Under a drone's rotor, a fast disc throws spray liquid into drops. This part carries the disc's motor and leads the liquid to the disc. Datum: the top face and the motor's axis; depths count downward.

- A two-part holder grips a flange of at most 62 mm across and 3 mm thick at the top. Below it, 58 mm is free.
- Motor: 35 mm across, 70 mm long, 6 mm shaft, two M3 screws 18 mm apart in its lower face. That face belongs at 47.6 mm. It gives up to 0.5 N m and may reach 100 °C, so it needs air.
- Valve: stands over the top face, 23 mm off the axis. Its spigot is 6.1 mm across and 7 mm long, and its flat seal 9.5 by 6.2 mm.
- Disc: turns at 12,000 rpm. The liquid must enter an open eye 58 mm wide, whose rim is at 52 mm.
- Flow 8 L/min of pesticide or fertiliser.
- 60,000 a year.

Moulding the liquid's channel into the wall of the motor's cup saves a pipe and two joints. Glass-filled polypropylene stands the chemicals; how it holds the screws beside a motor at 100 °C is still to be tested.

The cup tapers from 58 mm, with walls of 2.3 mm and a 2.4 mm floor that carries the motor. The channel runs straight down, 23 mm off the axis, and clears the motor by 0.3 mm. Its bore is 6.4 mm at the valve's spigot and 5.4 mm at the outlet, which is the draft of the core pin. At 8 L/min the liquid leaves at 5.7 m/s. The boss round the inlet is 9.6 mm across, just enough for the flat seal.

The outlet ends at 55 mm, 3 mm below the rim of the disc's eye and almost 2 mm inside it, so liquid can't run past. Its boss starts at 49 mm, inside the floor. From 50 mm, the floor's underside, it would lie partly under the cup's rounded edge and leave a gap of up to 0.16 mm there that can't be moulded. The inlet's boss ends at 48 mm, because at 49 mm it would stand 0.07 mm out of that edge. Five 5 mm holes in the floor let the disc draw air down past the motor.

A plain round flange wouldn't keep the cup from turning in its holder. If it slipped, the motor's 0.5 N m would fall on the valve's spigot, as 22 N at 23 mm, and drag at the seal. So the flange has a half-round notch, 4 mm wide and 1.8 mm deep, a quarter turn from the channel; it stops 0.2 mm short of the cup's wall. The holder's designer is asked for a rounded key to fit it, 3.8 mm wide and 1.6 mm high, in the groove of the half on that side (-y). The key takes 16 N. Its play comes to 0.07 mm at the channel, where the spigot has at least 0.09 mm, so as drawn the key bears first. But that is by less than 0.02 mm, and mouldings vary by more. So the holder's mould is to be opened at the key, after the first shots, until the key just fits the notch. Until the holder has it, the cup can still slip.

CAD program (OpenSCAD, mm):

```openscad
// Atomizer housing. A cup for the motor, with the liquid's channel moulded along its wall.

$fn = 180;

COVE = 1.2;  // radius in the inside corners of mouldings, half their usual wall
CUP_D = 58;
CUP_DEEP = 50;
CHANNEL_X = -23;
ATOMIZER_D = 35;
eps = 0.01;

r = CUP_D / 2;
vents = ring(ATOMIZER_D / 2 + 4, 6);

// Evenly spaced points on a circle.
function ring(radius, count, first = 0) =
    [for (k = [0 : count - 1]) radius * [cos(first + k * 360 / count), sin(first + k * 360 / count)]];

function unit(v) = v / norm(v);

// Points of an arc of the given radius in the corner p between its neighbours a and b.
function corner(a, p, b, radius, steps = 16) =
    let (
        u = unit(a - p),
        v = unit(b - p),
        half = acos(u * v) / 2,
        centre = p + unit(u + v) * radius / sin(half),
        from = p + u * radius / tan(half) - centre,
        to = p + v * radius / tan(half) - centre,
        sweep = 180 - 2 * half
    )
    [for (i = [0 : steps])
        centre + (from * sin(sweep * (1 - i / steps)) + to * sin(sweep * i / steps)) / sin(sweep)];

// A polygon with rounded corners; a third number on a point is its own radius.
module outline(points) {
    n = len(points);
    xy = [for (p = points) [p[0], p[1]]];
    polygon([
        for (i = [0 : n - 1])
            each len(points[i]) > 2
                ? corner(xy[(i + n - 1) % n], xy[i], xy[(i + 1) % n], points[i][2])
                : [xy[i]]
    ]);
}

// Round bosses or holes of diameter d at start; they narrow by draft toward stop.
// Both ends run on by over, along the same taper.
module posts(spots, d, start, stop, draft = 0, over = 0) {
    high = abs(stop - start) + over;
    for (spot = spots)
        translate([spot[0], spot[1], start])
            mirror([0, 0, stop < start ? 1 : 0])
                translate([0, 0, -over])
                    cylinder(h = high + over, r1 = d / 2 + over * tan(draft), r2 = d / 2 - high * tan(draft));
}

difference() {
    union() {
        rotate_extrude()
            outline([
                [r + 2, 0],
                [r + 1.95, -3, 0.5],
                [r, -3, 0.5],
                [r - 0.6, -CUP_DEEP, 2],
                [4, -CUP_DEEP],
                [4.1, 2.4 - CUP_DEEP],
                [r - 2.9, 2.4 - CUP_DEEP, COVE],
                [r - 2.3, 0]
            ]);
        posts([[CHANNEL_X, 0]], 9.6, 0, 2 - CUP_DEEP, -0.5);
        posts([[CHANNEL_X, 0]], 8.4, 1 - CUP_DEEP, -CUP_DEEP - 5, 3);  // from inside the floor, so that no gap is left at the cup's rounded edge
    }
    posts([[CHANNEL_X, 0]], 6.4, 0, -CUP_DEEP - 5, 0.5, over = eps);
    posts([[0, 9], [0, -9]], 3.4, -CUP_DEEP, 3 - CUP_DEEP, -1, over = eps);
    posts([for (k = [0, 1, 2, 4, 5]) vents[k]], 5, -CUP_DEEP, 3 - CUP_DEEP, -1, over = eps);  // the disc draws cooling air down past the motor
    posts([[0, -r - 2.2]], 4, -4, 1, 0.5);  // notch for the holder's key, which keeps the cup from turning
}
```
